Needed: 400 bearing blocks a year, each holding the pivot of a rocking wheel arm on a vehicle's floor. Datum: the pad it stands on, z = 0, below the pivot, mm.

- Pin: 20 diameter, lying across the vehicle at z = 36. It must not turn in the block.
- Arm: 46 wide, 50 high, centred on the pin, with a 2 thick bush flange on each side. It rocks 2.5 degrees each way.
- A castor bracket, 46 wide, lies on the arm from z = 61 up.
- Pad: four M8 threads, 65 across by 50 fore and aft, and two 6 mm dowel holes on the centreline, 50 apart.
- Gussets leave 86 fore and aft.
- Load: the arm pushes the pin upward with 2.6 kN, 3.6 kN in the hardest stop.

A fork holds the pin on both sides of the arm, so the pin is in double shear and is held against tilting. It is milled from aluminium, 80 x 70 x 58 mm, and both cheeks are reamed in line.

The gap is 50.4 mm: arm, two flanges and 0.2 mm of play on each side. Each cheek is 14.8 mm thick. The four M8 screws run down through the cheeks themselves, which keeps the block inside the 86 mm between the gussets and clamps the cheeks over their full height.

The base between the cheeks is 8 mm thick, 3 mm under the arm. At full rock the arm dips 1.5 mm at the block's edge, so it still clears. The top, at 58 mm, stays under the bracket.

A set screw from above bears on the pin and stops it turning. Two dowels fix the block's position.

The model, in CadQuery:

```python
"""Pivot block. Fork for the arm, screwed down through its cheeks; stands on z = 0 with the pin along x"""

import cadquery as cq

PLATE = 4
KEEL_Z = 25
FLOOR_Z = KEEL_Z + PLATE
WHEEL_D = 150
AXLE_Z = WHEEL_D / 2
ARM_T = 46
PIN_D = 20
BUSH_FLANGE = 2
BUSH_PLAY = 0.2
FORK_GAP = ARM_T + 2 * (BUSH_FLANGE + BUSH_PLAY)
BLOCK_W, BLOCK_D, BLOCK_H, BLOCK_BASE = 80, 70, 58, 8  # pivot block
CHEEK_X, SET_SCREW_L = 32.5, 12
BLOCK_SCREWS, BLOCK_DOWELS = [(x, y) for x in (-CHEEK_X, CHEEK_X) for y in (-25, 25)], [(0, -25), (0, 25)]
DOUBLER_T = 10
DOUBLER_TOP = FLOOR_Z + DOUBLER_T
CLEAR = {3: 3.4, 4: 4.5, 5: 5.5, 6: 6.6, 8: 9, 12: 12.2}


def level(z):
    return cq.Workplane("XY", origin=(0, 0, z))


result = (
    cq.Workplane("XY")
    .box(BLOCK_W, BLOCK_D, BLOCK_H, centered=(True, True, False))
    .cut(level(BLOCK_BASE).rect(FORK_GAP, 2 * BLOCK_D).extrude(BLOCK_H - BLOCK_BASE))
    .copyWorkplane(cq.Workplane("YZ", origin=(BLOCK_W / 2, 0, 0)))
    .pushPoints([(0, AXLE_Z - DOUBLER_TOP)])
    .hole(PIN_D, BLOCK_W)
    .copyWorkplane(level(BLOCK_H))
    .pushPoints(BLOCK_SCREWS)
    .hole(CLEAR[8], BLOCK_H)
    .copyWorkplane(level(BLOCK_H))
    .pushPoints([(CHEEK_X, 0)])
    .hole(6, SET_SCREW_L + PIN_D / 2)  # a set screw keeps the pin from turning in the cheeks
    .copyWorkplane(level(BLOCK_BASE))
    .pushPoints(BLOCK_DOWELS)
    .hole(5.98, BLOCK_BASE)
)
```
